The dry body of a submersible crawler has an access opening 522 long and 272 wide in its top, surrounded by a flat 12.7 mm steel frame with a land at least 32 wide. We need the cover, 60 a year. It presses on a rubber gasket against 0.1 bar from inside, and comes off for service. It also carries two lifting points, 284 apart at its front corners, which together may see the whole robot, 3.9 kN. A heavy discharge hose shifts about over it, so nothing else may stand proud.

Sealing and lifting meet in this plate. It is 580 by 330, which laps the opening by 29 all round and stays on the land. I laser-cut it from S355, 6.35 thick.

The flush top asks for countersunk screws. An M6 head takes 3.4 mm of the thickness and leaves 2.9 under it; a 3 mm plate couldn't hold the head at all.

Twenty-eight screws stand 14 in from the edge, about 61 apart at most along each side, so that the gasket is pressed evenly. The two front corners have none, because the lifting eyes are welded there. Each eye stands 23 in from both edges, 26 outside the line through the nearest screw on either side, so its pull also pries the lid against the frame. Even if only those screws took the lift, with the lid bearing down at the next ones, 39 inside that line, each would see about 3,900 / 4 × (26 + 39) / 39 / 20 mm² = 81 MPa. The softest stainless screws yield at 210.

The holes are drilled and countersunk in a jig to match the frame. The upper edge gets a 0.5 chamfer for hands and hose, and the lid is painted after the eyes are on.

The model, in CadQuery:

```python
"""Lid."""

import cadquery as cq

T6 = 6.35
EDGE_BREAK = 0.5  # on cut edges that a hand meets
CLEAR = {3: 3.4, 4: 4.5, 5: 5.5, 6: 6.6, 8: 9, 10: 11, 12: 13, 16: 17}  # clearance holes
SUNK_HEAD = 2.24  # ISO 10642 head, in diameters
LID_FRONT = -176
LID_REAR = 404
LID_W = 330
LID_EDGE = 14
LID_ROWS = (9, 6)

LID_X, LID_L = (LID_FRONT + LID_REAR) / 2, LID_REAR - LID_FRONT
LID_HOLES = [(LID_FRONT + LID_EDGE + (LID_L - 2 * LID_EDGE) * i / LID_ROWS[0], (LID_W - 2 * LID_EDGE) * (j / LID_ROWS[1] - 0.5))
             for i in range(LID_ROWS[0] + 1) for j in range(LID_ROWS[1] + 1)
             if (i in (0, LID_ROWS[0]) or j in (0, LID_ROWS[1])) and not (i == 0 and j in (0, LID_ROWS[1]))]  # the eyes stand on the front corners

lid = (
    cq.Workplane("XY")
    .center(LID_X, 0)
    .rect(LID_L, LID_W)
    .extrude(T6)
    .edges("|Z")
    .fillet(4)
    .faces(">Z")
    .edges()
    .chamfer(EDGE_BREAK)
    .faces(">Z")
    .workplane(origin=(0, 0, T6))
    .pushPoints(LID_HOLES)
    .cskHole(CLEAR[6], 6 * SUNK_HEAD, 90)
)

result = lid
```
